- Carries one side of the engine tray on the deck of a tracked machine; 24 a year.
- Datum: the tray's front edge and the machine's centre line.
- The tray is flat, 12 mm thick, and carries about 950 kg, shared by two bearers.
- The deck is flat, 25 mm thick. It ends 400 mm each side of the centre line and 730 mm aft of the datum.
- Tray and deck are joined by M16 × 40 bolts, 340 mm off the centre line, 315 and 650 mm aft. The deck is tapped and needs at least 16 mm of thread engaged.
- The tray overhangs the deck's sides. Weld beads there may stand 5 mm proud and must not touch it.
- On one side a 130 mm cable opening is centred 215 mm off the centre line, 90 mm aft. One design should serve both sides.
- Wet, oily and shaken.

The job is to lift the tray over the weld beads and pass its weight to the deck. A strip of 8 mm S355, laser cut and welded under the tray, does that. It leaves 3 mm over a 5 mm bead, and 40 − 12 − 8 = 20 mm of bolt in the deck.

The strip is 70 mm wide, centred on the bolts. It therefore runs from 305 to 375 mm off the centre line, clear of the cable opening's edge at 280 mm and inside the deck's edge at 400 mm. It is 710 mm long, from 20 mm behind the tray's front to the deck's rear edge, so the tray is borne along nearly all the deck it covers. The pressure is 4,660 N / (70 × 710) = 0.1 MPa.

Two 17.5 mm holes clear the M16 bolts. The outline is symmetric across its width, so the same piece fits either side.

CAD program (build123d, mm):

```python
"""Tray bearer. x = 0 is its own middle, 340 mm off the machine's centre line; y runs aft, and the tray's front edge is at y = 1150."""

import math
from build123d import *

CLEAR = {4: 4.5, 5: 5.5, 6: 6.6, 8: 9, 10: 11, 12: 13.5, 16: 17.5, 20: 22}  # ISO 273 medium
CUT = Mode.SUBTRACT
FRAME_REAR = 1880
BEARER_T = 8
MODULE_FRONT = 1150


def polar(point, radius, angle):
    return (point[0] + radius * math.cos(math.radians(angle)), point[1] + radius * math.sin(math.radians(angle)))


def heading(a, b):
    return math.degrees(math.atan2(b[1] - a[1], b[0] - a[0]))


def grid(xs, ys):
    return [(x, y) for x in xs for y in ys]


def box_corners(x0, x1, y0, y1):
    return [(x0, y0), (x1, y0), (x1, y1), (x0, y1)]


def anticlockwise(points):
    area = sum(a[0] * b[1] - b[0] * a[1] for a, b in zip(points, [*points[1:], points[0]]))
    return list(points) if area >= 0 else list(reversed(points))


def eased(points, radius):
    """The same outline with its sharp corners rounded."""
    points, out = anticlockwise(points), []
    for k, p in enumerate(points):
        before, after = heading(points[k - 1], p), heading(p, points[(k + 1) % len(points)])
        turn = (after - before + 180) % 360 - 180
        r = math.copysign(radius, turn)
        out.append(p if len(p) > 2 else (*polar(p, r / math.cos(math.radians(turn / 2)), before + turn / 2 + 90), r))
    return out


def contour(points):
    """A face drawn round corners (x, y) and circles (x, y, r); a negative r is a hollow."""
    points = [(*p, 0)[:3] for p in anticlockwise(points)]
    pairs = list(zip(points, [*points[1:], points[0]]))
    normals = [heading(a, b) - math.degrees(math.acos((a[2] - b[2]) / math.dist(a[:2], b[:2]))) for a, b in pairs]
    edges = []
    for k, (a, b) in enumerate(pairs):
        sweep = (normals[k] - normals[k - 1]) % 360 - 360 * (a[2] < 0)
        if a[2]:
            edges.append(Edge.make_three_point_arc(*(polar(a, a[2], normals[k - 1] + sweep * f) for f in (0, 0.5, 1))))
        edges.append(Edge.make_line(polar(a, a[2], normals[k]), polar(b, b[2], normals[k])))
    return Face(Wire(edges))


def plate(outline, thickness, on=Plane.XY, mode=Mode.ADD):
    extrude(on * contour(outline), thickness, dir=on.z_dir, mode=mode)


def slab(x0, x1, y0, y1, z0, z1, radius=0, mode=Mode.ADD):
    corners = box_corners(x0, x1, y0, y1)
    plate(eased(corners, radius) if radius else corners, z1 - z0, Plane.XY.offset(z0), mode)


def disc(diameter, start, end, *centres, on=Plane.XY, mode=Mode.ADD):
    with Locations(*(on.location * Pos(*c[:2], (start + end) / 2) for c in centres or [(0, 0)])):
        Cylinder(diameter / 2, abs(end - start), mode=mode)


def holes(diameter, *centres, on=Plane.XY, depth=120):
    disc(diameter, -depth, depth, *centres, on=on, mode=CUT)


MODULE_BOLTS = grid((-340, 340), (1465, 1800))

with BuildPart() as part:
    slab(-35, 35, MODULE_FRONT + 20, FRAME_REAR, 0, BEARER_T)
    holes(CLEAR[16], *((0, y) for x, y in MODULE_BOLTS if x > 0))

result = part.part
```
